This is the left of two legs that carry a cross beam over a robot's round deck; on the beam sits an arm that pushes a plug into a wall outlet. Taking the middle of the leg's foot as datum, the beam's underside is 92 mm up; the beam is 38 mm deep towards the wall and has two 6 mm dowel sockets 8 mm either side of the middle. The 5 mm deck has two countersunk 4.5 mm holes at the same spacing. A circuit board hangs on the face away from the wall, with screws at 9 and 74 mm height. Take the leg's half of the arm's push as 19 N, acting 155 mm above the deck with nothing to relieve it. One is needed a year, for indoor use.

At 19 N × 155 mm the foot sees 2.9 N m, which asks little of a section but something of the screws. Painted pine, 19 × 38 mm, sawn to 92 mm, is enough: with the 38 mm side towards the push, the stress is 2900 / (19 × 38² / 6) = 0.6 MPa.

The two deck screws run into end grain. Tipping about the leg's edge, the farther one pulls about 92 N, so the 2.8 mm pilots go 36 mm deep. The top has two 6 mm holes, 13 mm deep, for half of a 25 mm dowel each.

The board's 2 mm pilots are only 8 mm deep. The lower one lies in the same plane as a deck screw's pilot, and stops 1.6 mm short of it.

The model, in CadQuery:

```python
"""Left leg."""

import cadquery as cq

SIDES = (-1, 1)
WOOD3_PILOT = 2.0
WOOD4_PILOT = 2.8
DECK_T = 5
LOWER_TOP, SPACER_L = 60, 111
UPPER_UNDER = LOWER_TOP + SPACER_L
UPPER_TOP = UPPER_UNDER + DECK_T
BLOCK_L, BLOCK_W, BLOCK_T, BLOCK_TOP = 152, 38, 19, 287
LEG_L, LEG_X = BLOCK_TOP - BLOCK_T - UPPER_TOP, (BLOCK_L - BLOCK_T) / 2
LEG_HOLE_Y, DOWEL_D, DOWEL_L = 8, 6, 25
CONTROLLER_X = -4
CONTROLLER_Z = 224
CONTROLLER_HOLES = [(x - CONTROLLER_X, y) for x, y in ((-LEG_X, 26), (-LEG_X, -39), (LEG_X, -39))]

LEG_HOLES = [(0, j * LEG_HOLE_Y) for j in SIDES]

side = -1

# Besides screws and dowels, a leg has pilot holes for the boards on it.
board_holes = [(0, CONTROLLER_Z + z - UPPER_TOP) for x, z in CONTROLLER_HOLES if x * side > 0]

leg = (
    cq.Workplane("XY")
    .box(BLOCK_T, BLOCK_W, LEG_L, centered=(True, True, False))
    .faces("<Z").workplane(origin=(0, 0, 0))
    .pushPoints(LEG_HOLES)
    .hole(WOOD4_PILOT, 36)
    .faces(">Z").workplane(origin=(0, 0, 0))
    .pushPoints(LEG_HOLES)
    .hole(DOWEL_D, DOWEL_L / 2 + 0.5)
    .faces("<Y").workplane(origin=(0, 0, 0))
    .pushPoints(board_holes)
    .hole(WOOD3_PILOT, 8)
)

result = leg
```
